A corrugated conduit, 21 mm across, runs along the outside of a robot's forearm and carries a camera lead. Design the holder that guides it near the elbow.

The forearm is a tube 83 mm across. It has four M3 threads in two rows 20 mm apart along the tube, each pair 19° either side of the holder's middle line. The conduit crosses above the first row, which is the datum, with its centre 46 mm off the tube's surface and at a slant of 27° to the tube. On the elbow's side a trim ring, 86 mm across, ends 6.5 mm short of that row. The conduit must slide freely through the holder and swing up to 6 mm any way as the elbow bends. Allow for a 50 N snag along the tube. The kitchen is steamy, and the part gets wiped down. One goes on each arm, 100 a year.

A curved saddle, a post and a ring in one piece would need an awkward mould for 100 a year, so I print it in PA12, which stands steam and lets the conduit slide.

The eye is 41 mm, with a 4 mm wall. An eye of 34 mm would leave 6.5 mm round a conduit that ran straight through, but at 27° the conduit reaches 10.5 / cos 27° + 5 × tan 27° = 14.3 mm from the middle, so only 2.7 mm would be left of the 6 mm it needs. The 41 mm eye leaves 20.5 − 14.3 = 6.2 mm. The post under it is 16 mm wide and 10 along the tube. A 50 N snag at the top of the 41 mm eye bends it 60.5 mm above the saddle: 50 × 60.5 / 267 = 11.3 MPa, low for nylon.

The saddle is 6 mm thick, 48 wide and 30 long, and fits the 83 mm tube. Its far screw row takes about 130 N between two screws when the eye is pulled at its top. Shallow spot faces give the screw heads a flat seat on the curve.

The model, in FreeCAD:

```python
"""Conduit holder short."""

import math
import FreeCAD as App
import Part
from FreeCAD import Vector

CLEAR = {2: 2.4, 2.5: 2.9, 3: 3.4, 4: 4.5, 5: 5.5, 6: 6.6, 8: 9}
TUBE_D = 83
SPOT = 0.3  # spot face under a button head
HOLDER_W = 10
HOLDER_WALL = 4
HOLDER_POST = 16
SADDLE_W, SADDLE_T, SADDLE_ROWS, SADDLE_SCREWS = 48, 6, 20, 19  # four screws in two rows


def cylinder(d, z0, z1, x=0):
    """An upright cylinder with its seam towards -x."""
    axis = Vector(x, 0, 0)
    return Part.makeCylinder(d / 2, z1 - z0, Vector(x, 0, z0)).rotated(axis, Vector(0, 0, 1), 180)


def holder_screws():
    r = TUBE_D / 2 + SADDLE_T
    tools = []
    for z in (0, SADDLE_ROWS):
        for a in (-SADDLE_SCREWS, SADDLE_SCREWS):
            out = Vector(math.cos(math.radians(a)), math.sin(math.radians(a)), 0)
            up = Vector(0, 0, z)
            depth = SADDLE_T + 1
            tools.append(Part.makeCylinder(CLEAR[3] / 2, depth + 0.5, up + out * (r - depth), out))
            tools.append(Part.makeCylinder(6.5 / 2, SPOT + 0.5, up + out * (r - SPOT), out))
    return tools


def conduit_holder(height, eye):
    """It stands along +x on a tube round z."""
    r, end = TUBE_D / 2, SADDLE_ROWS + HOLDER_W / 2
    saddle = cylinder(TUBE_D + 2 * SADDLE_T, -HOLDER_W / 2, end)
    saddle = saddle.common(Part.makeBox(TUBE_D, SADDLE_W, 2 * end + HOLDER_W, Vector(0, -SADDLE_W / 2, -HOLDER_W)))
    post = Part.makeBox(r + height, HOLDER_POST, HOLDER_W, Vector(0, -HOLDER_POST / 2, -HOLDER_W / 2))
    rim = cylinder(eye + 2 * HOLDER_WALL, -HOLDER_W / 2, HOLDER_W / 2, r + height)
    holder = saddle.multiFuse([post, rim]).removeSplitter()
    holder = holder.cut(cylinder(eye, -HOLDER_W, 2 * end, r + height))
    holder = holder.cut(cylinder(TUBE_D, -HOLDER_W, 2 * end))
    for tool in holder_screws():
        holder = holder.cut(tool)
    return holder.removeSplitter()


result = conduit_holder(46, 41)
Part.show(result)
```
